This gear rolls a robot's forearm: 49 N m continuous, 120 N m at the peak, in oil. Datum: gear axis Z, Z 0 at the pitch plane, + toward the pinion, mm.

The pinion has one start, axial pitch 5.45, pitch radius 9, and is left-handed. Its axis lies at Z 9, parallel to the gear's face and 39 from the gear's axis. The ratio is 50:1, and the pinion reaches the teeth between radii 54 and 67. The gear sits on a crossed-roller bearing's inner ring, bore 80, whose face is at Z −11 behind a 0.5 shim. Ten M5 screws on a 97 circle pass through gear, shim and bearing into the forearm. A tube of 65.05 diameter is pressed into the gear's centre. The housing round it is bored 137. We build 2,000 a year.

Fifty teeth against one start gives the ratio in a single pair. The teeth are arcs on a flat face between radii 54 and 67, each flank slightly crowned so that a small error in the pinion's place doesn't load the edges. At 120 N m and an effective lever of 43 mm they carry 2.8 kN.

I turn the ring from 16MnCr5, mill the teeth, case-harden it and lap it with its own pinion. The outside is 134 mm, 1.5 mm clear of the housing all round. An 80 mm spigot enters the bearing by 6 mm and centres the gear, and the shim behind its shoulder sets the mesh.

The face inside the teeth is cut back to Z −3, and the ten screw heads are sunk 4 mm more. They end at Z −2, below the tooth roots at −1.7, so the pinion passes over them. The 65 mm bore is ground for the tube.

The model, in CadQuery:

```python
"""J4 ring gear."""

import math
import cadquery as cq

CLEARANCE = {5: 5.5}
COUNTERBORE = {5: 10}
LEAD_IN = 0.5
PILOT_PLAY = 0.02
TEETH, STARTS, PITCH, OFFSET, INNER, OUTER = 50, 1, 5.45, 39, 54, 67
CONVEX, CONCAVE = (38, 0.01), (47, 0.01)  # radius and ease of each flank
PINION_PITCH_R = 9
ADDENDUM = 1.3
DEDENDUM = 1.7
FLANK = 30
SHIM = 0.5
BEARING_BORE, BEARING_WIDE = 80, 22
CASING_FRONT = 195
J4_SEAT = CASING_FRONT - BEARING_WIDE
J4_PITCH_X = 162


def polar(r, angle):
    return cq.Vector(r * math.cos(math.radians(angle)), r * math.sin(math.radians(angle)), 0)


def spun(profile, angle=360):
    """A body of revolution on Z from corners (radius, height)."""
    return cq.Workplane("XZ").polyline(profile).close().revolve(angle, (0, 0), (0, 1))


# How far before the ring's axis the pinion meets the middle of the teeth.
middle = (INNER + OUTER) / 2
mesh_point = math.sqrt(middle**2 - OFFSET**2)
lead_angle = math.atan(PITCH * STARTS / (math.tau * PINION_PITCH_R))
base = PITCH * math.cos(lead_angle) * TEETH / math.tau


def flank(side, radius):
    """The centre of a flank's cone, and the direction from there to the middle of the tooth."""
    angle = math.degrees(math.atan2(OFFSET, -mesh_point)) - side * 90 / TEETH
    outward = angle + math.degrees(math.asin(base / middle))
    return polar(middle, angle) - polar(radius, outward), outward


def tooth_gap():
    """One gap between arc teeth on a ring whose pitch plane is z = 0. Its pinion comes in along +X, at y = offset. Each flank is a cone that touches the involute halfway along."""
    lean = DEDENDUM * math.tan(math.radians(FLANK))

    radius, ease = CONCAVE
    centre, outward = flank(-1, radius)
    root, top = radius - lean + ease, radius + lean + ease
    back = root - 7
    gap = (
        spun(
            [(back, -DEDENDUM), (root, -DEDENDUM), (top, DEDENDUM), (back, DEDENDUM)],
            math.degrees((11 + 15) / radius),
        )
        .rotate((0, 0, 0), (0, 0, 1), outward - math.degrees(15 / radius))
        .translate(centre)
    )

    radius, ease = CONVEX
    centre, outward = flank(1, radius)
    root, top = radius + lean - ease, radius - lean - ease
    convex = spun(
        [(0, -2 * DEDENDUM), (root + lean, -2 * DEDENDUM), (top - lean, 2 * DEDENDUM), (0, 2 * DEDENDUM)]
    ).translate(centre)
    return gap.cut(convex)


back = J4_PITCH_X - J4_SEAT + SHIM
start = back - SHIM - 6
pilot_r = (BEARING_BORE - PILOT_PLAY) / 2
flange_r = 112 / 2
bore_r = 65 / 2

# The turned body, with every outer edge broken
ring = spun(
    [
        (pilot_r - LEAD_IN, start),
        (pilot_r, start + LEAD_IN),
        (pilot_r, back),
        (flange_r - LEAD_IN, back),
        (flange_r, back + LEAD_IN),
        (flange_r, back + 1.5),
        (OUTER - LEAD_IN, back + 1.5),
        (OUTER, back + 1.5 + LEAD_IN),
        (OUTER, ADDENDUM - LEAD_IN),
        (OUTER - LEAD_IN, ADDENDUM),
        (INNER + LEAD_IN, ADDENDUM),
        (INNER, ADDENDUM - LEAD_IN),
        (INNER, -3),
        (bore_r + LEAD_IN, -3),
        (bore_r, -3 - LEAD_IN),
        (bore_r, start + LEAD_IN),
        (bore_r + LEAD_IN, start),
    ]
)

# Screw holes
ring = (
    ring.copyWorkplane(cq.Workplane("XY", origin=(0, 0, -3)))
    .polarArray(97 / 2, 90, 360, 10)
    .cboreHole(CLEARANCE[5], COUNTERBORE[5], 4)
)

# Ring teeth
gap = tooth_gap().val()
gaps = [gap.rotate(cq.Vector(0, 0, 0), cq.Vector(0, 0, 1), 360 * k / TEETH) for k in range(TEETH)]

result = cq.Workplane(obj=ring.val().cut(*gaps).clean())
```
